A stepper drives a rack through a long pinion whose teeth hang far below the motor. Design the piece that holds a bearing close to those teeth.

Datum: the motor's axis and the underside of the deck, z up.

- Deck: 10 mm thick, bored 38.2 mm. The motor's pilot fills the top 1.6 mm of that bore.
- Bearing 6803, 17 x 26 x 5 mm; its lower face sits at z −22 on the pinion's 19 mm shoulder.
- Pinion: teeth 26 mm across from z −40 to −28. Its journal of 17.006 mm is pressed into the bearing from below, after the bearing is in place.
- Its set screw sits at z −3 and is tightened from the front with a 2 mm key, with the motor fitted.
- Track and rack pass underneath with their top at z −27, from 11 mm beside the axis outward.

The bearing takes 250 N across the axis when the motor stalls. 1,000 a year; dusty air.

The bearing must line up with the motor, so the housing takes its place from the same deck bore. A spigot of 38.28 mm, 7 mm long, is pressed in with 0.08 mm of interference and leaves 1.4 mm below the motor's pilot. A 44 mm body butts against the deck and keeps the housing square.

The body ends at z −24, 3 mm above the track. A lip 2 mm thick with a 24 mm bore supports the bearing's outer ring at z −22 and clears the pinion's shoulder. The bearing drops in from above, through a 27 mm bore, and is pressed into a seat of 25.994 mm. The pinion is then pressed in from below. The lip can't hold the bearing against that push, so a tube must back the inner ring from above, before the motor is fitted.

For the key I drill a 5 mm hole at z −3.5. It reaches the set screw and still lies 1 mm below the deck.

The piece is turned from 6061 bar, with spigot and bearing seat in one chucking so that they share an axis.

CAD program (build123d, mm):

```python
"""Pinion housing. Pressed into the deck from below; its 6803 bearing keeps the tooth force off the motor's shaft"""

from build123d import *

UP = (0, 0, 1)
RIGHT = (1, 0, 0)
REAR = (0, 1, 0)
FRONT = (0, -1, 0)
CUT = Mode.SUBTRACT
LEAD_IN = 0.5
BEARING_PRESS = 0.006
HOUSING_PRESS = 0.08
CHEEK_T = 10
PINION_BEARING = 26
BEARING_W = 5
BEARING_LIP = 2
LIP_BORE = 24
HOUSING_L, HOUSING_SPIGOT = 24, 7
NEMA_PILOT = 38.1
NEMA_SEAT = NEMA_PILOT + 0.1
KEY_HOLE = 5


def at(x, y, z, way=UP, across=None):
    """A place whose z axis points along way."""
    return Location(Plane((x, y, z), x_dir=across or (REAR if abs(way[0]) > 0.9 else RIGHT), z_dir=way))


def boss(d, z0, z1, places=((0, 0, 0),), mode=Mode.ADD):
    with Locations(*places), Locations((0, 0, (z0 + z1) / 2)):
        Cylinder(d / 2, abs(z1 - z0), mode=mode)


def holes(d, depth, places):
    """Holes that go in against each place's z axis."""
    boss(d, -depth, 0, places, CUT)


def outline(points, plane=Plane.XY, r=0):
    with BuildSketch(plane) as sketch:
        with BuildLine():
            Polyline(*points, close=True)
        make_face()
        if r:
            fillet(sketch.vertices(), r)
    return sketch.sketch


def turned(*points, mode=Mode.ADD):
    """Revolves (radius, z) points about z."""
    revolve(outline(points, Plane.XZ), Axis.Z, mode=mode)


PINION_TOP = 8  # from the motor's face to the hub's end

spigot, ring, lip = (NEMA_SEAT + HOUSING_PRESS) / 2, (PINION_BEARING - BEARING_PRESS) / 2, BEARING_LIP - HOUSING_L
mouth = PINION_BEARING / 2 + LEAD_IN
with BuildPart() as housing:
    turned((mouth, HOUSING_SPIGOT), (spigot - LEAD_IN, HOUSING_SPIGOT), (spigot, HOUSING_SPIGOT - 1), (spigot, 0), (22, 0), (22, -HOUSING_L),
           (LIP_BORE / 2, -HOUSING_L), (LIP_BORE / 2, lip), (ring, lip), (ring, lip + BEARING_W), (mouth, lip + BEARING_W + 1))
    holes(KEY_HOLE, 12, [at(0, -22, CHEEK_T - PINION_TOP - 5.5, FRONT)])  # the key reaches the set screw here

result = housing.part
```
